On a wet brush head the right side plate comes off to change brushes, so the front panel can't be screwed to it. This post takes the panel's right-hand screws instead.

Datum: head's middle (x), front face (y, to the rear), 5 mm below the tread cleats (z).
- Panel: back face at y 1.5; three 4.5 mm holes at x 237, z 26, 51 and 76. Its top bends to the rear; the underside of that ledge is at z 135.5, with an inside radius of 1.5.
- Fixed end plate: x 241 to 246, z 100 to 131, front edge at y 5.5.
- Removable side plate: inner face at x 246; it must slide off freely.
- Wiper clamp: ends at x 223. Wiper rubber: top at z 28 as far as x 223, then at z 11.5 to its end at x 228.
- Turning bristles: nearest at y 8.5.
- Knock on the panel: 100 N to the rear at the lowest screw.
- 300 a year.

A flat strip, laser-cut from 304 sheet, fills the 4 mm between the panel and the end plate's edge. It stays 3 mm clear of the bristles, so nothing has to be bent. At 4 mm it also holds a full M4 thread, and the three holes are tapped directly; there is no room for nuts in front of the brush.

It is 20 mm wide, from x 226 to 246. That clears the wiper clamp by 3 mm and ends level with the side plate's inner face, so the plate slides off past it. It runs from z 12 to z 134, where the panel's inside bend begins.

Only the top is welded, to the end plate, and the rest hangs free. A knock at the lowest screw acts 74 mm below the weld: 100 × 74 / 53 mm³ = 139 MPa, which 304 takes without yielding.

CAD program (FreeCAD, mm):

```python
"""Front post. It takes the front panel's screws on the right, so that the removable side plate is free of them.

Drawn lying flat: x is the brief's x, and y is the brief's z. The rear face lies on z = 0, which is the brief's y 5.5, and z points to the front.
"""

import FreeCAD as App
import Part
from FreeCAD import Vector

HEAD_HALF = 250
HEAD_FOOT = 12
LEDGE_TOP = 137
SIDE_T = 4
FRONT_T = 1.5
FLANGE_W = 24
FRONT_SCREWS = [(x, z) for x in (-237, 237) for z in (26, 51, 76)]
HEAD_IN = HEAD_HALF - SIDE_T


def oblong(x0, x1, y0, y1, height, r):
    """An upright block on z = 0 with a radius at each corner."""
    block = Part.makeBox(x1 - x0, y1 - y0, height, Vector(x0, y0, 0))
    return block.makeFillet(r, [e for e in block.Edges if e.BoundBox.ZLength > height / 2])


FLANGE_TOP = LEDGE_TOP - 2 * FRONT_T

post = oblong(HEAD_HALF - FLANGE_W, HEAD_IN, HEAD_FOOT, FLANGE_TOP, SIDE_T, 2)
for x, y in [p for p in FRONT_SCREWS if p[0] > 0]:
    post = post.cut(Part.makeCylinder(2, SIDE_T + 2, Vector(x, y, -1)))  # tapped

result = post
Part.show(result)
```
